A satellite receiver with a built-in compass sits on top of a drone's thin mast, and this fitting joins the two. The mast is a tube, 10 mm outside and 8 mm inside, with a 2.6 mm hole in its side 8 mm below its upper end. The receiver is 60 mm across, weighs 45 g and has two M3 threads, 7 mm deep, in its flat base at 15.5 mm radius, at 0° and 210°, counted anticlockwise from above with the mast's hole at 90°. Its 6 mm plug comes up through the mast. The compass must always point the same way relative to the mast's hole and may not work loose in vibration. Steel near it should be kept to a minimum. 600 a year, outdoors.

A round, non-magnetic fitting is quickest to turn from bar. It is 6061-T6, anodised.

A disc 40 mm across and 3 mm thick carries the receiver. Its two holes repeat the uneven 0° and 210° spacing, so the compass fits one way only. Below it, an 18 mm neck, 14 mm long, slides over the mast with a 10.1 mm bore. The mast's end stops against a shoulder under the disc, and an 8 mm hole through the shoulder lets the plug pass.

An M4 thread in the neck, 8 mm below the shoulder, takes a dog-point set screw whose tip enters the mast's hole. That fixes height and direction together. Thread locker on this screw and on the two M3 screws keeps them from working loose. All three are A2 stainless, since ordinary steel ones would disturb the compass. The neck's wall is almost 4 mm thick, enough for that thread.

A 2.5 mm chamfer stiffens the corner between neck and disc. It ends at 11.5 mm radius, clear of the M3 heads, which begin at 12.75 mm.

CAD program (CadQuery, mm):

```python
"""Mast head. The mast ends at z = 0, under the disc."""

import math
import cadquery as cq

M3_CLEAR = 3.4
MAST_D = 10
MAST_BORE = 8
MAST_HEAD = (40, 3, 18, 14)
MAST_BLEND, MAST_HEAD_SCREW = 2.5, -8          # under the disc: the neck's chamfer, and its set screw
PUCK_SCREW_RADIUS, PUCK_SCREW_AZIMUTHS = 15.5, (0, 210)   # uneven, so that the compass fits one way only


def polar(radius, angle):
    """The point at radius along an azimuth."""
    return (radius * math.cos(math.radians(angle)), radius * math.sin(math.radians(angle)))


PUCK_SCREWS = [polar(PUCK_SCREW_RADIUS, a) for a in PUCK_SCREW_AZIMUTHS]

disc, t, neck, length = MAST_HEAD
bore = MAST_D / 2 + 0.05
head = (
    cq.Workplane("XZ")
    .polyline([(MAST_BORE / 2, t), (disc / 2, t), (disc / 2, 0), (neck / 2 + MAST_BLEND, 0), (neck / 2, -MAST_BLEND), (neck / 2, 0.5 - length), (neck / 2 - 0.5, -length),
               (bore + 0.4, -length), (bore, 0.4 - length), (bore, 0), (MAST_BORE / 2, 0)])
    .close()
    .revolve(360, (0, 0, 0), (0, 1, 0))
)
head = head.cut(cq.Workplane("XY").pushPoints(PUCK_SCREWS).circle(M3_CLEAR / 2).extrude(t))
head = head.cut(cq.Workplane("XZ", origin=(0, 0, MAST_HEAD_SCREW)).circle(2).extrude(-neck))

result = head
```
